This tube is the longer half of a crawler's steered axle. It joins the gearbox to the steering carrier, and the drive shaft turns inside. Levels run outward from the gearbox face.

- Gearbox: 15 mm pilot bore, 4 mm deep; four M2.5 threads on a 10.3 mm radius, for button screws with 4.7 mm heads.
- Bearings: 8 x 12 x 3.5 mm, starting 4 mm inside the gearbox; 6 x 10 x 3 mm, ending at 73. The shaft is 6 mm.
- Carrier: 11.83 mm bore, over 65 to 73. Two 1.95 mm pins at 68.2, 90 degrees apart, hold it 8 degrees back from upright.
- Servo mount and link bracket lie on top, 12 mm above the underside, with M3 screws at levels 9 and 57, 5.1 mm each side of the axis. Two of these, diagonally opposite, are long screws from below.
- Wheel load 69 N at level 112.5; a shock on the link bracket, at level 64, takes it up.
- 100 a year; mud and splashes.

Both bearing seats, the pilot and the carrier seat must share one axis, so I turn the tube from 6061-T6 bar, then mill the flats and drill.

A 14.97 mm spigot centres it in the gearbox behind a 26.5 x 4.5 mm flange. Between flange and carrier the body is 15 x 12 mm. The flats give the brackets a seat and leave room for the flange screws' heads, whose inner edges lie 7.95 mm from the axis. The end is turned to 11.8 mm.

The bore is 6.3 mm, with a relieved seat at each end. Two 2 mm holes take the carrier's pins and set its 8 degrees.

M3 holes are tapped in pairs at levels 9, 48 and 57, of which the pair at 48 is spare; one hole at 9 and one at 57 are opened to 3.2 mm for the long screws. These leave only 0.35 mm to the shaft bore. Thinner still is the lip between each pin hole and the outer bearing's relief: 0.3 mm, running out to nothing at the bore's chamfer. Neither pin nor bearing presses on it. Bending at level 57 is 69 x 55.5 = 3.8 N m, or about 20 MPa.

CAD program (CadQuery, mm):

```python
"""Front long tube."""

import math
import cadquery as cq


def polar(r, degrees, at=(0, 0)):
    return at[0] + r * math.cos(math.radians(degrees)), at[1] + r * math.sin(math.radians(degrees))


def ring_of(r, count, first=0, at=(0, 0)):
    return [polar(r, first + k * 360 / count, at) for k in range(count)]


CASTER = 8
M3_CLEAR, M25_CLEAR = 3.2, 2.7
HALF_OUT = -8
MR106 = (6, 10, 3)
MR128 = (8, 12, 3.5)
SEAT_FIT = 0.01
TUBE_W, TUBE_H, TUBE_CORNER, TUBE_BORE, TUBE_END_D = 15, 12, 18.6, 6.3, 11.8
FLANGE_D, FLANGE_T, SPIGOT_D, SPIGOT_L = 26.5, 4.5, 15, 4
FLANGE_SCREWS = ring_of(10.3, 4)
TUBE_HOLE = 5.1  # pairs of M3 holes, each side of the shaft
FRONT_END = (57, 65)  # the turned end; this and the _X places count from the vehicle's middle, which is this tube's level 8
BRACKET_X = 49
CARRIER_GRUB = 3.2
CARRIER_GRUB_ANGLES = (-135, -45)
DOG_HOLE = 2
SERVO_HOLES = (48, 10)
POST_X = BRACKET_X - SERVO_HOLES[0]
SERVO_SCREWS = [(x, y) for x in (POST_X, BRACKET_X) for y in (TUBE_HOLE, -TUBE_HOLE)]
POSTS = SERVO_SCREWS[::3]


def half_section(start, outside, inside, edge=0.3):
    """A turned piece's half section: steps (diameter, end level) from start on; every edge that faces an end is chamfered."""
    def side(steps, sign):
        levels, sizes, points = [start, *(z for _, z in steps)], [sign * d / 2 for d, _ in steps], []
        for k, r in enumerate(sizes):
            for z, way, others in ((levels[k], 1, sizes[:k][::-1]), (levels[k + 1], -1, sizes[k + 1:])):
                proud = all(r > other for other in others)
                c = min(edge, (levels[k + 1] - levels[k]) / 3, (r - others[0]) / 3 if others else edge) if proud else 0
                c = math.floor(c * 20 + 1e-6) / 20
                points += [(abs(r - c), z), (abs(r), z + way * c)][::way] if c else [(abs(r), z)]
        return points
    return cq.Workplane("XZ").polyline(side(inside, -1)[::-1] + side(outside, 1)).close()


POST_HOLES = [(x - HALF_OUT, y) for x, y in POSTS]  # the posts' screws pass through these from below

# Levels from the flange's joint face: the square's end, the tube's end and the hole pairs; and the outer bearing.
square, end = (x - HALF_OUT for x in FRONT_END)
levels = [x - HALF_OUT for x in (POST_X, 40, BRACKET_X)]
_, seat, width = MR106
inner = MR128[2] - SPIGOT_L

tube = half_section(
    -SPIGOT_L,
    [(SPIGOT_D - 0.03, 0), (FLANGE_D, FLANGE_T), (TUBE_CORNER, square), (TUBE_END_D, end)],
    [(MR128[1] - SEAT_FIT, inner), (MR128[1] - 1.6, inner + 0.5), (TUBE_BORE, end - width - 0.5),
     (seat - 1.6, end - width), (seat - SEAT_FIT, end)],
).revolve(360, (0, 0, 0), (0, 1, 0))

flats = (
    cq.Workplane("XY", origin=(0, 0, FLANGE_T))
    .circle(TUBE_CORNER)
    .rect(TUBE_W, TUBE_H)
    .extrude(square - FLANGE_T)
)
tube = tube.cut(flats)

tube = tube.cut(cq.Workplane("XY").pushPoints(FLANGE_SCREWS).circle(M25_CLEAR / 2).extrude(FLANGE_T))

# sketches in (z, x), levels along y
across = cq.Workplane("ZX", origin=(0, -TUBE_H / 2, 0))
pairs = [(z, x) for z in levels for x in (-TUBE_HOLE, TUBE_HOLE)]
tube = tube.cut(across.pushPoints(pairs).circle(3 / 2).extrude(TUBE_H))
tube = tube.cut(across.pushPoints(POST_HOLES).circle(M3_CLEAR / 2).extrude(TUBE_H))

# the holes that set a front carrier's caster
dog_hole = (
    cq.Workplane("YZ", origin=(0, 0, FRONT_END[0] + CARRIER_GRUB - HALF_OUT))
    .circle(DOG_HOLE / 2)
    .extrude(TUBE_END_D)
)
for angle in CARRIER_GRUB_ANGLES:
    tube = tube.cut(dog_hole.rotate((0, 0, 0), (0, 0, 1), angle - CASTER))

result = tube
```
